Forearm fittings for adult prosthetic hands take a 1/2-20 UNF male thread that stands 13 mm out of the hand. This part provides it. It sits in an aluminium plate 4 mm thick with a 13.0 mm bore; Z is measured from the plate's outer face into the hand. Any fitting screwed on must seat flat on that face, and tightening it must not turn the part in the plate. Behind the plate there is room 19 mm across and 4 mm deep. The hanging hand and its load pull the part outward with 40 N, and a 60 N side load may act 106 mm into the hand. The part meets sweat and rain, and every gram counts at the end of an arm. The workshop needs 50 a year.

Stainless 303 resists sweat and turns well, and the whole part comes off the lathe in one set-up. It goes in from the hand's side: the 12.7 mm thread passes the 13 mm bore, and a knurled seat of 13.03 mm then bites so that the stud can't turn. A flange 17 mm across and 1.5 mm thick bears on the plate's inner face, so the outward pull never relies on the press fit.

A relief 10.8 mm across runs from 1.7 mm outside the plate's face to 0.3 mm inside it. Without it the thread's run-out would keep a fitting off the face.

An 8 mm bore right through saves about 7 g. The weakest section is then the relief. Taking the side load alone, 60 x 107.6 = 6460 N mm on a section modulus of 86 mm³ gives 75 MPa, well under the steel's yield.

The model, in build123d:

```python
"""Wrist stud."""

from build123d import *

wrist_plate_t = 4
stud_d = 12.7
stud_l = 13
stud_seat, stud_fit, stud_flange, stud_flange_t, stud_bore, stud_relief = 13, 0.03, 17, 1.5, 8, (10.8, 2)  # the seat is knurled


def stud_profile():
    """(radius, z) from the tip to the flange; z = 0 is the wrist plate's outer face."""
    r, relief_r, seat_r = stud_d / 2, stud_relief[0] / 2, (stud_seat + stud_fit) / 2
    return [(r - 0.9, -stud_l), (r, 0.9 - stud_l), (r, 0.3 - stud_relief[1]), (relief_r, 0.3 - stud_relief[1]), (relief_r, 0.3), (r, 0.3), (seat_r, 0.9),
            (seat_r, wrist_plate_t), (stud_flange / 2, wrist_plate_t), (stud_flange / 2, wrist_plate_t + stud_flange_t)]


with BuildPart() as part:
    with BuildSketch(Plane.XZ):
        Polygon((stud_bore / 2, -stud_l), *stud_profile(), (stud_bore / 2, wrist_plate_t + stud_flange_t), align=None)
    revolve(axis=Axis.Z)

result = part.part
```
